Two of these frames, one each side of a horizontal press, close its 60 kN between a reaction plate in front and the press head behind. Measured from the foot of the front bearing face, on the base plate, the rear bearing face is 697 mm behind, the force acts 149 mm up, tool and head pass above 85 mm, and each frame takes 30 kN, or 37.5 kN if the press stalls. Base screws are M12 at −93, −12, 142, 292, 422, 637 and 687 mm, dowels 16 mm at −66, −38, 717 and 747; the reaction plate's M10 screw enters the front face 145 mm up, a sheet cover takes M5 screws on top at −44 and in front 73 mm up, an M12 eye bolt stands on the rear end at 717, and a 16 mm pin must pass sideways at 535, 25 mm up; forty a year.

The force tries to spread two horns 697 mm apart, so the frame is a C in one piece of plate. It is laser-cut from 25 mm S355.

Under the press 85 mm of depth is available, and all of it is used. The weakest plain section is at a base-screw hole: 30,000 x 101 x 37 / 933,000 + 30,000 / 1,785 = 137 MPa, or 171 MPa at a stall. That is half the yield stress. The throat corners get 25 mm radii to keep their peak down.

The front horn is 120 mm deep at its root and the rear one 75 mm. The rear root bends at 30,000 x 64 / (25 x 75² / 6) = 82 MPa.

Foot, seat and both bearing faces are milled in one set-up, so the faces stand square to the foot. Four holes for fixture screws lie near mid-depth, where bending is least. A 25 mm hole lets the cross pin through.

The model, in build123d:

```python
"""Side frame. A C-frame: the front horn is a rib of the reaction plate, the rear horn backs the head.

y runs backward, with the front bearing face at y = 108; z = 0 is the ram axis, 149 above the foot.
"""

import math
from collections import namedtuple
from build123d import *

BASE_T = 15
LIFT_HORN_Y = 20
AXIS_Z = 164
BED = BASE_T - AXIS_Z  # from here on, heights in a station are measured from its ram axis
RIB_T, RIB_TOP, RIB_FRONT, RIB_CREST, RIB_KNEE = 25, 26, -12, 41, -55
SEAT, SEAT_R = -64, 25  # top edge of a side frame under the tool and the head; 30 kN give about 140 MPa in its corners
HORN_L, HORN_TOP = 75, 19
FRAME_SCREW_Y = (15, 96, 250, 400, 530, 745, 795)  # clear of the bench's cross rails, so that a key reaches each from below, through the table top
FRAME_DOWEL_D, FRAME_DOWEL_L, FRAME_DOWEL_Y = 16, 40, (42, 70, 825, 855)  # two at each end pass 35 kN of shear to the base plate
ACCESS_D = 25  # way to the fork pin
FIXTURE_Y, FIXTURE_Z = (56, 325, 580, 840), -107
RIB_SCREW_Z = -4
COVER_SCREW_Y, COVER_SCREW_Z = 64, -76
PLATE_Y = 108
PRESS_FIT = 0.03
HEAD_Y = 355
HEAD_L = 450
HORN_Y = HEAD_Y + HEAD_L
LINK_L = 80
CONROD_L = 92
ANCHOR_Y, KNEE_DROP, CYLINDER_Y = 720, 32, 643
HALF_SPAN = math.sqrt(LINK_L**2 - KNEE_DROP**2)
KNEE_Y = ANCHOR_Y - HALF_SPAN
CONROD_LEAN = math.degrees(math.asin((KNEE_Y - CYLINDER_Y) / CONROD_L))
FORK_PIN_Z = -KNEE_DROP - CONROD_L * math.cos(math.radians(CONROD_LEAN))
UP = (0, 0, 1)
DOWN = (0, 0, -1)
BACK = (0, 1, 0)
FRONT = (0, -1, 0)
MINUS_X = (-1, 0, 0)
PITCH = {3: 0.5, 4: 0.7, 5: 0.8, 6: 1, 8: 1.25, 10: 1.5, 12: 1.75, 16: 2, 24: 3}
CLEARANCE = {4: 4.5, 5: 5.5, 6: 6.6, 8: 9, 10: 11, 12: 13.5}
COUNTERBORE = {8: (14, 9), 10: (18, 11)}
LEAD_IN, DRILL_POINT, JIG_POINT = 0.5, 140, 118
Holes = namedtuple("Holes", "name kind d depth way points through pitch pilot countersink point", defaults=(False, None, None, None, DRILL_POINT))


def pilot_of(h):
    """Diameter and depth of the drill that makes, or goes ahead of, a hole."""
    if h.kind == "tap":
        pitch = h.pitch or PITCH[h.d]
        return round(h.d - pitch + 0.01, 1), h.pilot or h.depth + 3 * pitch
    if h.kind == "ream":
        return round(h.d) - 0.25, h.pilot or h.depth + 1.5
    return CLEARANCE[h.d] if h.kind == "sunk" else h.d, h.depth


def hole_section(h):
    """Half section of a hole: radius and depth."""
    r, (pilot, deep) = h.d / 2, pilot_of(h)
    edge = h.countersink / 2 - r if h.countersink else LEAD_IN * (h.kind in ("ream", "bore"))
    wall = [(r + edge, 0), (r, edge), (r, h.depth)] if edge else [(r, 0), (r, h.depth)]
    if h.kind == "sunk":
        d, sink = COUNTERBORE[h.d]
        wall = [(d / 2, 0), (d / 2, sink), (pilot / 2, sink), (pilot / 2, h.depth)]
    if h.through or h.kind in ("flat", "bore"):
        return [(0, 0), *wall, (0, h.depth)]
    below = [(pilot / 2, h.depth), (pilot / 2, deep)] if deep > h.depth else []
    return [(0, 0), *wall, *below, (0, deep + pilot / 2 / math.tan(math.radians(h.point / 2)))]


def outline(points):
    """A sketch through corners (u, v) or (u, v, radius)."""
    with BuildSketch() as sketch:
        with BuildLine():
            Polyline(*[p[:2] for p in points], close=True)
        make_face()
        for u, v, r in [p for p in points if len(p) > 2 and p[2]]:
            fillet(sketch.vertices().sort_by_distance((u, v, 0))[0], r)
    return sketch.sketch


def turned(section):
    """A solid of revolution about z from its half section (radius, z)."""
    with BuildPart() as part:
        revolve(Plane.XZ * outline(section), Axis.Z)
    return part.part


def cut_holes(groups):
    """Cuts the listed holes in the piece that is being built."""
    for h in groups:
        hole = turned(hole_section(h))
        add([Plane(origin=p, z_dir=h.way) * hole for p in h.points], mode=Mode.SUBTRACT)


RIB_NOSE = [(PLATE_Y, RIB_TOP), (RIB_CREST, RIB_TOP, 3), (RIB_FRONT, RIB_KNEE, 3), (RIB_FRONT, BED)]
FRAME_OUTLINE = [(HORN_Y + HORN_L, BED), (HORN_Y + HORN_L, RIB_KNEE, 3), (HORN_Y + HORN_L / 2, HORN_TOP, 3), (HORN_Y, HORN_TOP),
                 (HORN_Y, SEAT, SEAT_R), (PLATE_Y, SEAT, SEAT_R), *RIB_NOSE]


def rib_holes(screw_y, fixture):
    return [
        Holes("fixture screws", "drill", CLEARANCE[6], RIB_T, MINUS_X, [(RIB_T / 2, y, z) for y, z in fixture], True),
        Holes("base screws", "tap", 12, 23, UP, [(0, y, BED) for y in screw_y]),
        Holes("plate screw", "tap", 10, 22, FRONT, [(0, PLATE_Y, RIB_SCREW_Z)]),
        Holes("cover screw, top", "tap", 5, 11, DOWN, [(0, COVER_SCREW_Y, RIB_TOP)]),
        Holes("cover screw, front", "tap", 5, 11, BACK, [(0, RIB_FRONT, COVER_SCREW_Z)])]


FRAME_DOWEL_IN = FRAME_DOWEL_L - BASE_T + 2
FRAME_HOLES = [
    *rib_holes(FRAME_SCREW_Y, [(y, FIXTURE_Z) for y in FIXTURE_Y]),
    Holes("frame dowels", "ream", FRAME_DOWEL_D - PRESS_FIT, FRAME_DOWEL_IN, UP, [(0, y, BED) for y in FRAME_DOWEL_Y], pilot=FRAME_DOWEL_IN, point=JIG_POINT),
    Holes("way to the fork pin", "drill", ACCESS_D, RIB_T, MINUS_X, [(RIB_T / 2, CYLINDER_Y, round(FORK_PIN_Z))], True),
    Holes("eye bolt", "tap", 12, 23, DOWN, [(0, HORN_Y + LIFT_HORN_Y, HORN_TOP)])]

with BuildPart() as frame:
    extrude(Plane.YZ * outline(FRAME_OUTLINE), RIB_T / 2, both=True)
    cut_holes(FRAME_HOLES)

result = frame.part
```
